Three chokes lie side by side in half-round cradles on the wheel guard of a small balancing robot, and something must hold them down when the robot topples; 40 are needed a year. Measured from the middle choke's centre, the parallel axes are 30.5 mm apart, each winding is 22 mm in diameter and 16 mm long between 26 mm flanges, the guard's top face is 1.5 mm below the axes, and it has M3 threads midway between the chokes, 15.25 mm to each side. Each choke weighs 40 g, gives off 0.65 W and should stay put under a 20 N jolt, with 22 mm of free height above the axes.

A single bridge over all three chokes needs only the two threads that the guard offers. It is PETG, which tolerates the windings' warmth, printed on its side so that the layers run along the arches instead of splitting across them.

The bridge is 11 mm wide, which leaves 2.5 mm to the flange at each end of a winding. Its three arches have the winding's own 11 mm radius. The lower edge stops 1.5 mm above the axes, so 3 mm stays open over the guard and the screws press on the windings, not on the guard.

Between the arches, each 3.4 mm screw hole keeps about 2.6 mm of wall. Above the windings the bridge is 5 mm thick, and its total height of 14.5 mm ends 16 mm above the axes, inside the free height. Screw heads sit in 2.5 mm counterbores. The outer corners have a 14 mm radius that follows the end windings.

The model, in CadQuery:

```python
"""Inductor clamp.

The origin is the middle of the robot's axle, with x along it to the right and z up;
the middle choke's centre is at (76.5, 0, 48).
"""

import cadquery as cq

M3_CLEAR = 3.4
M3_SINK = 6.2
FENDER_HALF = 43
COIL_X = 76.5
COIL_Z = 48
COIL_PITCH = 30.5
COIL_D = 22
CLAMP_WIDTH, CLAMP_BOTTOM, CLAMP_TOP, CLAMP_SINK = 11, 49.5, 64, 2.5
SIDES = (1, -1)


def side(x):
    """A plane across the axle that looks to the right; its axes are y and z."""
    return cq.Workplane("YZ", origin=(x, 0, 0))


CLAMP_HOLES = [(COIL_X, s * COIL_PITCH / 2) for s in SIDES]
COILS = [(k * COIL_PITCH, COIL_Z) for k in (-1, 0, 1)]

clamp = (
    side(COIL_X)
    .pushPoints([(0, (CLAMP_BOTTOM + CLAMP_TOP) / 2)])
    .rect(2 * FENDER_HALF + 1, CLAMP_TOP - CLAMP_BOTTOM)
    .extrude(CLAMP_WIDTH / 2, both=True)
    .edges("|X and >Z")
    .fillet(14)
    .cut(side(COIL_X).pushPoints(COILS).circle(COIL_D / 2).extrude(CLAMP_WIDTH / 2, both=True))
    .copyWorkplane(cq.Workplane("XY", origin=(0, 0, CLAMP_TOP)))
    .pushPoints(CLAMP_HOLES)
    .cboreHole(M3_CLEAR, M3_SINK, CLAMP_SINK)
)

result = clamp
```
